Inside a closed square camera pod, 94 mm wide inside, a camera must be held behind the window so that both slide in together from the front. The lens axis, which is also the pod's middle, is the datum, with depth measured from the back of the window frame. That frame has two M3 threads, 42 mm below the axis and 20 mm to each side. The camera's underside is 28 mm below the axis, with two M3 threads on its centre line, 25 and 60 mm back. The heavier of the two camera types weighs 290 g, is 50 mm wide and runs from 6 to 101 mm back. The pod tilts up to 90° each way. Each robot has two pods, so 200 a year.

The camera needs a shelf and the frame needs a flange, so one strip with one fold does both. It is 2 mm 5052, laser-cut, folded and tumbled.

The shelf's top lies 28 mm below the axis, which puts the lens on the middle of the window. It is 56 mm wide, 3 mm more than the camera on each side, and 76 mm long, enough for both camera screws. The camera overhangs its end by 25 mm.

The short leg turns down against the frame and ends 46 mm below the axis, 1 mm clear of the pod's wall. All four holes are 3.4 mm, so there is a little room to straighten the camera.

With the pod level, 290 g some 54 mm behind the frame makes 0.15 N m at the fold. On 56 x 2 mm that is 4 MPa.

The part in CadQuery (millimetres):

```python
"""Camera sled. The lens axis is z, which points out through the window, and y points up; the back of the window frame lies at z = -12"""

import cadquery as cq

CLEARANCE = {3: 3.4, 4: 4.5, 5: 5.5, 6: 6.6, 8: 9, 12: 12.5}
SHEET, SHEET_BEND = 2, 2  # light sheet and its inside radius
POD_SPIGOT = 12
SLED_W, SLED_L, SLED_Z, SLED_SCREW, CAMERA_SCREWS = 56, 76, -28, (20, -42), (25, 60)
SIDES = (1, -1)

y, z = SLED_Z - SHEET, -POD_SPIGOT - SHEET
sled = (
    cq.Workplane("YZ")
    .polyline([
        (SLED_SCREW[1] - 4, -POD_SPIGOT),
        (SLED_Z, -POD_SPIGOT),
        (SLED_Z, -POD_SPIGOT - SLED_L),
        (y, -POD_SPIGOT - SLED_L),
        (y, z),
        (SLED_SCREW[1] - 4, z),
    ])
    .close()
    .extrude(SLED_W / 2, both=True)
    .edges(cq.selectors.NearestToPointSelector((0, y, z)))
    .fillet(SHEET_BEND)
    .edges(cq.selectors.NearestToPointSelector((0, SLED_Z, -POD_SPIGOT)))
    .fillet(SHEET_BEND + SHEET)
)

sled = (
    sled.copyWorkplane(cq.Workplane("XY", origin=(0, 0, -POD_SPIGOT)))
    .pushPoints([(side * SLED_SCREW[0], SLED_SCREW[1]) for side in SIDES])
    .hole(CLEARANCE[3])
    .copyWorkplane(cq.Workplane("XZ", origin=(0, y, -POD_SPIGOT)))
    .pushPoints([(0, -screw) for screw in CAMERA_SCREWS])
    .hole(CLEARANCE[3])
)

result = sled
```
